Inside the top of a robot's tubular column, a floor must carry the arm's pivot pin and the gearmotor that turns the arm. Datum: the floor's top face on the column's axis.

- Tube: bore 131.4 mm, with a ledge 8.2 mm below the datum. Four 4.5 mm countersunk holes at 45°, 135°, 225° and 315° lie 4 mm below it.
- Pin: 16 mm spigot, 6 mm long, on the axis; four M3 countersunk holes on a 37 mm circle at 45°; a 3 mm dowel at (−18.5, 0).
- Gearmotor, from below at (39.9, 0): 26 mm pilot, four M4 threads on a 34 mm circle, one toward +x. It shifts 1 mm each way along x to tension its belt.
- A 60 mm hub turns above; the motor is tightened after the hub is on.
- A cable bar with an M4 thread hangs at (−52.3, 0).
- Load: 12 N m of tipping, 390 N of belt pull 13.5 mm above the datum.
- 12 a year.

The ledge allows 8.2 mm, so the plate is 8 mm thick. Its rim is 131.2 mm, which slides into the tube, and has four radial M4 threads at mid thickness for the tube's screws.

The weakest section runs along y, through the motor's opening and the two screw slots beside it. About 67 mm of width remains. The belt pulls 17.5 mm above the plate's middle, which adds 390 × 17.5 = 6,800 N mm to the tipping: 18,800 / (67 × 8² / 6) = 26 MPa, which aluminium 6061 bears easily.

The motor's opening is a slot, 28.2 by 26.2 mm, which guides the pilot along x. Its screws also get slots, but only three: the fourth would lie under the hub, out of a driver's reach once the belt is on. The slot toward +x runs 0.35 mm into the motor's opening; pilot and screw head still bear on their sides, and the sharp lips are filed off. The pin gets a 16.04 mm bore, four M3 threads and the dowel's hole, and the cable bar a plain 4.5 mm hole.

A round plate with a centred bore is best turned; the slots are then milled and the rim tapped in a jig.

The model, in FreeCAD:

```python
"""Shoulder plate."""

import math
import FreeCAD as App
import Part
from FreeCAD import Vector


def ring_of(diameter, count, start=0.0):
    turns = [math.radians(start + 360 * k / count) for k in range(count)]
    return [(diameter / 2 * math.cos(t), diameter / 2 * math.sin(t)) for t in turns]


PITCH = {2.5: 0.45, 3: 0.5, 4: 0.7, 5: 0.8, 6: 1, 8: 1.25, 12: 1.75}  # ISO coarse threads
CLEAR = {2.5: 2.9, 3: 3.4, 4: 4.5, 5: 5.5, 6: 6.6, 8: 9}
LEAD_IN = 0.4
DOWEL = 3
COLUMN_SCREWS = (45, 135, 225, 315)
COLUMN_SEAT = 131.4
COLUMN_BORE = COLUMN_SEAT - 0.2  # the plate's diameter, which slides into the tube's bore
REACH_MOTOR_AT = (39.9, 0)
GEARHEAD_PILOT = 26
TENSION = 2
REACH_SCREWS = ring_of(34, 4, -90)[:3]  # all outside the shoulder hub, where a driver reaches them
BUNDLE_CLIP = 9
COIL = 42
HANGER = 9.525
HANGER_AT = (-COIL - BUNDLE_CLIP / 2 - 1 - HANGER / 2, 0)
SHOULDER_FOOT_SCREWS = ring_of(37, 4, 45)
SHOULDER_FOOT_DOWEL = ring_of(37, 1, 180)[0]


def drill(part, points, d, depth):
    for x, y in points:
        part = part.cut(Part.makeCylinder(d / 2, depth, Vector(x, y, -depth)))
    return part


def slots(part, points, length, width, depth):
    r = width / 2
    h = (length - width) / 2
    for x, y in points:
        a, b = Vector(x - h, y - r, 0), Vector(x + h, y - r, 0)
        c, d = Vector(x + h, y + r, 0), Vector(x - h, y + r, 0)
        outline = Part.Wire([
            Part.LineSegment(a, b).toShape(),
            Part.Arc(b, Vector(x + h + r, y, 0), c).toShape(),
            Part.LineSegment(c, d).toShape(),
            Part.Arc(d, Vector(x - h - r, y, 0), a).toShape(),
        ])
        part = part.cut(Part.Face(outline).extrude(Vector(0, 0, -depth)))
    return part


def tap(part, origin, inward, m, depth):
    """A blind thread, with the tap drill three pitches deeper."""
    part = part.cut(Part.makeCylinder(m / 2, depth, origin, inward))
    drill_d = round(m - PITCH[m] + 0.001, 1)
    return part.cut(Part.makeCylinder(drill_d / 2, depth + 3 * PITCH[m], origin, inward))


def make_shoulder_plate():
    """z = 0 is its top."""
    mx, my = REACH_MOTOR_AT
    part = Part.makeCylinder(COLUMN_BORE / 2, 8, Vector(0, 0, -8))
    part = drill(part, [(0, 0)], 16.04, 8)
    rims = [e for e in part.Edges if isinstance(e.Curve, Part.Circle)]
    part = part.makeChamfer(LEAD_IN, rims)
    part = drill(part, SHOULDER_FOOT_SCREWS, 3, 8)
    part = drill(part, [SHOULDER_FOOT_DOWEL], DOWEL, 8)
    part = drill(part, [HANGER_AT], CLEAR[4], 8)
    part = slots(part, [REACH_MOTOR_AT], GEARHEAD_PILOT + 0.2 + TENSION, GEARHEAD_PILOT + 0.2, 8)
    part = slots(part, [(mx + x, my + y) for x, y in REACH_SCREWS], CLEAR[4] + TENSION, CLEAR[4], 8)
    for angle in COLUMN_SCREWS:
        out = Vector(math.cos(math.radians(angle)), math.sin(math.radians(angle)), 0)
        part = tap(part, out * (COLUMN_BORE / 2) + Vector(0, 0, -4), out * -1, 4, 9)
    return part


result = make_shoulder_plate()
Part.show(result)
```
